- Closes the belt drive on each side of a welding robot's forearm against spatter, dust and knocks.
- Datum: the wrist axis where it meets the forearm's flat side face; x runs toward the wrist's free end.
- The face has seven M4 threads: (36, 0), (-77, ±36), (-225, ±36) and (-332, ±34).
- A rubber gasket, 0.8 mm thick when squeezed, lies between face and cover.
- Inside, a pulley hub of 18 mm diameter at the datum stands 10.5 mm above the face. A second pulley lies at x = -180 on one side of the arm and at -285 on the other; it stands lower.
- Room: x from -345 to 45, 45 mm either side of the centreline, and 18 mm above the face, because the lower arm passes there.
- 3,000 a year, for both sides.

The two sides differ only in where the second pulley sits. A cover that is symmetrical about its centreline, with one long room inside, therefore fits both, and one tool makes all 3,000. At that number a permanent mould pays. A356 fills it well and stands up to spatter.

The cover is 15 mm high with a 4 mm top. That leaves 11 mm inside. The pulley hub reaches 9.7 mm above the joint once the gasket is in, so 1.3 mm stays clear. Over the gasket the outside is at 15.8 mm, within the 18 allowed.

The rim is an even 7 mm wide and is led round each screw on a 14 mm boss, so no thick lump freezes late and leaves a void. The screw heads sit in open notches, only 4 mm above the joint, which keeps the screws short. The sides have 3° of draft. Only the joint face, the screw seats and the holes are machined.

The model, in FreeCAD:

```python
"""Forearm cover. The wrist axis, the brief's datum, is at x = 650 here; z = 0 is the cover's joint face, 0.8 above the arm's face, and z runs away from the arm."""

import FreeCAD as App
import Part
from FreeCAD import Vector
from math import acos, atan2, cos, hypot, pi, radians, sin, tan


def grid(us, vs):
    return [(u, v) for u in us for v in vs]


def both(size):
    return -size, size


CLEAR_M4 = 4.5
FOREARM_LENGTH = 650
FORK_R = 41
FORE_COVER_START, FORE_COVER_H, FORE_COVER_SEAT, FORE_COVER_CORNER = 309, 15, 4, 14
FORE_COVER_WALL, FORE_COVER_BOSS = 7, 14  # an even wall, led round each screw's notch
FORE_COVER_BOLTS = grid([318], both(34)) + grid((425, 573), both(36)) + [(FOREARM_LENGTH + 36, 0)]


def outline(corners):
    """The circles (u, v, r) that round the corners (u, v, r) of an anticlockwise polygon."""
    circles = []
    for before, corner, after in zip(corners[-1:] + corners, corners, corners[1:] + corners[:1]):
        p, r = Vector(corner[0], corner[1], 0), corner[2]
        a, b = [(Vector(q[0], q[1], 0) - p).normalize() for q in (before, after)]
        half = a.getAngle(b) / 2
        centre = p + (a + b).normalize() * (r / sin(half))
        circles.append((centre.x, centre.y, r))
    return circles


def wrap(circles, z, grow=0):
    """The outline that a belt takes anticlockwise round circles (u, v, r), at a level z."""
    normals = [atan2(b[1] - a[1], b[0] - a[0]) - acos((a[2] - b[2]) / hypot(b[0] - a[0], b[1] - a[1]))
               for a, b in zip(circles, circles[1:] + circles[:1])]
    edges = []
    for i, (u, v, r) in enumerate(circles):
        start, end = normals[i - 1], normals[i]
        circle = Part.Circle(Vector(u, v, z), Vector(0, 0, 1), r + grow)
        edges.append(Part.ArcOfCircle(circle, start, start + (end - start) % (2 * pi)).toShape())
        # the straight run to the next circle
        u2, v2, r2 = circles[(i + 1) % len(circles)]
        edges.append(Part.LineSegment(
            Vector(u + (r + grow) * cos(end), v + (r + grow) * sin(end), z),
            Vector(u2 + (r2 + grow) * cos(end), v2 + (r2 + grow) * sin(end), z)).toShape())
    return Part.Wire(edges)


def pad(circles, start, end, taper, edge=0):
    """A belt outline raised from one level to another, with draft, and its far edge rounded."""
    grow = -(end - start) * tan(radians(taper))
    feature = Part.makeLoft([wrap(circles, start), wrap(circles, end, grow)], True, True)
    if edge:
        feature = feature.makeFillet(edge, [e for e in feature.Edges if e.BoundBox.ZMin > end - 0.1])
    return feature


def blend(part, radius, bolt, slope):
    """Fillets the edges in which a screw's boss met the body."""
    edges = []
    for e in part.Edges:
        middle = e.valueAt((e.FirstParameter + e.LastParameter) / 2)
        boss_r = FORE_COVER_BOSS / 2 + (middle.z + 2) * slope
        if middle.z > 0 and abs(hypot(middle.x - bolt[0], middle.y - bolt[1]) - boss_r) < 0.005:
            edges.append(e)
    return part.makeFillet(radius, edges)


def cover_plan(inset, corner=FORE_COVER_CORNER):
    end, half = FOREARM_LENGTH + FORK_R - inset, FORK_R - inset
    return [(FORE_COVER_START + inset, 2 - half, corner), (400, -half, 200), (end, -half, half - 0.5),
            (end, half, half - 0.5), (400, half, 200), (FORE_COVER_START + inset, half - 2, corner)]


def forearm_cover_blank():
    room = pad(outline(cover_plan(FORE_COVER_WALL, FORE_COVER_CORNER - FORE_COVER_WALL)), -2, FORE_COVER_H - 4, taper=3, edge=6)
    slope, height = tan(radians(5)), FORE_COVER_H + 2
    for x, y in FORE_COVER_BOLTS:
        boss = Part.makeCone(FORE_COVER_BOSS / 2, FORE_COVER_BOSS / 2 + height * slope, height, Vector(x, y, -2))
        room = blend(room.cut(boss), 2, (x, y), slope)
    blank = pad(outline(cover_plan(0)), -2, FORE_COVER_H, taper=3, edge=11)
    blank = blank.cut(room)
    for x, y in FORE_COVER_BOLTS:  # notches for the screw heads
        notch = [(x, y, 4.2), (x if y else x + 9, 1.25 * y, 5)]
        blank = blank.cut(pad(notch, FORE_COVER_SEAT + 0.5, FORE_COVER_H + 1, taper=-3))
    return blank


cover = forearm_cover_blank()

# joint face
cover = cover.cut(Part.makeBox(408, 108, 2, Vector(296, -54, -2)))

for x, y in FORE_COVER_BOLTS:
    # screw seats
    cover = cover.cut(Part.makeCylinder(7.6 / 2, 0.5, Vector(x, y, FORE_COVER_SEAT)))
    # screws
    cover = cover.cut(Part.makeCylinder(CLEAR_M4 / 2, FORE_COVER_SEAT + 0.5, Vector(x, y, -0.5)))

result = cover.removeSplitter()
Part.show(result)
```
